- Leads magnetic flux from one end of a relay coil's core to a rocker that carries a permanent magnet. Two equal pieces, one at each end, stop the rocker and hold it without current.
- Datum: the rocker's pivot. x runs to the side, y toward the coil.
- The core is 6 mm thick, with its axis at y = 15.5. It has a shoulder at x = 16, then a neck 4 mm thick and 2 mm long, and beyond it, once riveted, a head 5.2 mm wide and 0.8 mm high.
- The rocker has two steel plates, 28 mm long, 14 mm wide and 3.8 mm apart, centred on the pivot. This part reaches between them at y = 0 and must allow 7.4 degrees of swing in all.
- The rocker's hub sweeps out to x = 8.
- Magnetic hold: 520 N mm, estimated, so 520 / 28 = 19 N on this part.
- Plastic seats in floor and roof, 14.3 mm apart, grip its edges, with its outer face at x = 18.
- 400,000 a year.

The flux has to turn a corner, from the core's end down and in to the rocker. An L bent from soft steel strip does this in one piece, and soft steel keeps little magnetism after the coil's pulse. The strip is used at its own width, so only the hole and the ends are cut.

The section is 14 x 2 = 28 mm², about equal to the 6 mm core's 28.3, so the yoke hardly narrows the path. The width also matches the rocker's plates and fits between the seats.

Thickness sets the swing. Between plates 3.8 mm apart, a 2 mm tip leaves 1.8 mm, and over 28 mm that is 3.7 degrees each way.

The foot reaches in to x = 10, so it overlaps the plates by 4 mm and stays clear of the hub. The inner bend radius of 1.5 mm begins at x = 14.5, just outside the plates' ends, so they land on flat steel. A 4.1 mm hole takes the core's neck, which is riveted over.

The part in FreeCAD (millimetres):

```python
"""Yoke."""

import math

import FreeCAD as App
import Part
from FreeCAD import Vector

IRON_T = 2
IRON_H = 14
IRON_R = 1.5
POLE_TIP = 10
COIL_Y = 15.5
CORE_L = 32
CORE_END_D = 4
YOKE_HOLE = CORE_END_D + 0.1


def yoke_section(z):
    """The section of the bent strip, at height z."""
    x_in = CORE_L / 2
    x_out = x_in + IRON_T
    y_in = IRON_T / 2
    y_out = -IRON_T / 2
    y_end = COIL_Y + IRON_H / 2

    # centre of the bend
    cx = x_in - IRON_R
    cy = y_in + IRON_R

    def line(x1, y1, x2, y2):
        return Part.LineSegment(Vector(x1, y1, z), Vector(x2, y2, z)).toShape()

    def bend(start, end, radius):
        d = radius * math.sqrt(0.5)
        return Part.Arc(Vector(*start, z), Vector(cx + d, cy - d, z), Vector(*end, z)).toShape()

    return Part.Face(Part.Wire([
        line(POLE_TIP, y_out, cx, y_out),
        bend((cx, y_out), (x_out, cy), IRON_R + IRON_T),
        line(x_out, cy, x_out, y_end),
        line(x_out, y_end, x_in, y_end),
        line(x_in, y_end, x_in, cy),
        bend((x_in, cy), (cx, y_in), IRON_R),
        line(cx, y_in, POLE_TIP, y_in),
        line(POLE_TIP, y_in, POLE_TIP, y_out),
    ]))


yoke = yoke_section(-IRON_H / 2).extrude(Vector(0, 0, IRON_H))
hole = Part.makeCylinder(YOKE_HOLE / 2, CORE_L, Vector(0, COIL_Y, 0), Vector(1, 0, 0))

result = yoke.cut(hole)
Part.show(result)
```
